- The last piece of a robot arm: it joins the wrist's reducer to whatever tool the user fits.
- Datum: the reducer's output face and axis.
- Reducer side: output 42 mm across, M3 threads 7 deep every 30° from 45° to 315° on a 31.5 mm circle, a 5 mm pin hole at 0° on the same circle. The fixed housing, 63 mm across, ends 2 mm behind the face.
- Tool side: ISO 9409-1-31.5-4-M5, face at +13. Spigot 40 h8, recess 20 H7, four M5 at 45°, one 5 mm pin at 0°.
- At 170° the fixed adapter behind the housing, also 63 mm across, has a zero notch 4.1 mm wide from radius 28.5, 23 to 26.5 mm behind the face. A 4 mm blade, forked to bridge the housing, must enter both parts only at zero.
- Loads: 180 N in any direction, 17 N m of twist.
- Tools are changed often; splashes.
- 300 a year.

Both hole patterns share one 31.5 mm circle. The M3 screws therefore take only the six places that clear the tool's M5 threads and the pin: 75°, 105°, 165°, 195°, 255° and 285°. Their heads are sunk 6 mm, below the tool's face.

One 5 mm hole runs right through at 0°. A single long pin can then clock the flange on the reducer and the tool on the flange. At 17 N m it would carry 1.1 kN, or 55 MPa in shear, even without the screws.

A 42 mm recess, 1.4 mm deep, centres the back on the output. The rim is 63 mm across, like the housing, and runs 0.6 mm in front of it. It carries the second zero notch.

Threads and spigot wear with each change of tool, and a coating would spoil the fits. Stainless 303 stays bare and machines well. The flange is turned, then drilled, reamed and tapped, and its notch is milled.

The model, in CadQuery:

```python
"""Tool flange. Its face is ISO 9409-1-31.5-4-M5. The reducer's output face lies at z = 75, and z runs toward the tool."""

from math import cos, radians, sin
import cadquery as cq

FLANGE_REACH = 88
FIT = 0.03  # play that comes off a spigot
CLEARANCE = {3: 3.4, 4: 4.5, 5: 5.5, 6: 6.6, 8: 9, 10: 11}
HEAD = {3: 5.5, 4: 7, 5: 8.5, 6: 10, 8: 13, 10: 16}  # ISO 4762
NOTCH_W = 4.1  # zero notches: a 4 mm gauge blade enters both sides of a joint only at its zero, and is forked to bridge the J6 reducer
NOTCH_FLOOR = {"J1": 81.5, "J2": 75.5, "J3": 57.5, "J4": 44, "J5": 26.5, "J6": 28.5}  # the radius from which both notches of a joint have straight flanks


def polar(r, angle, centre=(0, 0)):
    return centre[0] + r * cos(radians(angle)), centre[1] + r * sin(radians(angle))


def circle_of(pcd, count, start=0, centre=(0, 0)):
    return [polar(pcd / 2, start + 360 * k / count, centre) for k in range(count)]


J6_OD = 63
J6_FACE = 75
J6_OUT_D = 42
J6_OUT_THREADS = circle_of(31.5, 12, 15)[1:-1]
J6_OUT_SCREWS = [J6_OUT_THREADS[k] for k in (1, 2, 4, 5, 7, 8)]  # those that clear the tool's threads and pin
FLANGE_SPIGOT, FLANGE_RECESS, FLANGE_PCD, FLANGE_STEP, FLANGE_PIN = 40, 20, 31.5, 3.5, 5  # ISO 9409-1-31.5-4-M5
FLANGE_THREADS = circle_of(FLANGE_PCD, 4, 45)
FLANGE_BACK = 73.6
FLANGE_SUNK = 6
J6_ZERO_AT = 170


def flange_profile(c=0.4):
    """Corners (r, z), with a chamfer c on each outside corner."""
    step, floor = FLANGE_REACH - FLANGE_STEP, FLANGE_REACH - 4
    seat, rim = J6_OUT_D / 2 + 0.01, J6_OD / 2
    spigot, recess = (FLANGE_SPIGOT - FIT) / 2, FLANGE_RECESS / 2 + 0.01
    return [
        (5, J6_FACE + c), (5 + c, J6_FACE),
        (seat, J6_FACE),
        (seat, FLANGE_BACK + c), (seat + c, FLANGE_BACK),
        (rim - c, FLANGE_BACK), (rim, FLANGE_BACK + c),
        (rim, step - c), (rim - c, step),
        (spigot, step),
        (spigot, FLANGE_REACH - c), (spigot - c, FLANGE_REACH),
        (recess + c, FLANGE_REACH), (recess, FLANGE_REACH - c),
        (recess, floor),
        (5 + c, floor), (5, floor - c),
    ]


notch_length = 12

result = (
    cq.Workplane("XZ")
    .polyline(flange_profile()).close()
    .revolve(360, (0, 0, 0), (0, 1, 0))
    # screws into the reducer, tool threads and pin hole
    .copyWorkplane(cq.Workplane("XY", origin=(0, 0, FLANGE_REACH)))
    .pushPoints(J6_OUT_SCREWS)
    .cboreHole(CLEARANCE[3], HEAD[3] + 0.5, FLANGE_SUNK)
    .pushPoints(FLANGE_THREADS)
    .hole(5)
    .pushPoints([(FLANGE_PCD / 2, 0)])
    .cskHole(FLANGE_PIN, FLANGE_PIN + 2 * 0.3, 90)
    # zero notch in the rim
    .copyWorkplane(cq.Workplane("XY", origin=(0, 0, FLANGE_REACH - FLANGE_STEP)))
    .pushPoints([polar(NOTCH_FLOOR["J6"] + notch_length / 2, J6_ZERO_AT)])
    .slot2D(notch_length + NOTCH_W, NOTCH_W, J6_ZERO_AT)
    .cutBlind(-6)
)
```
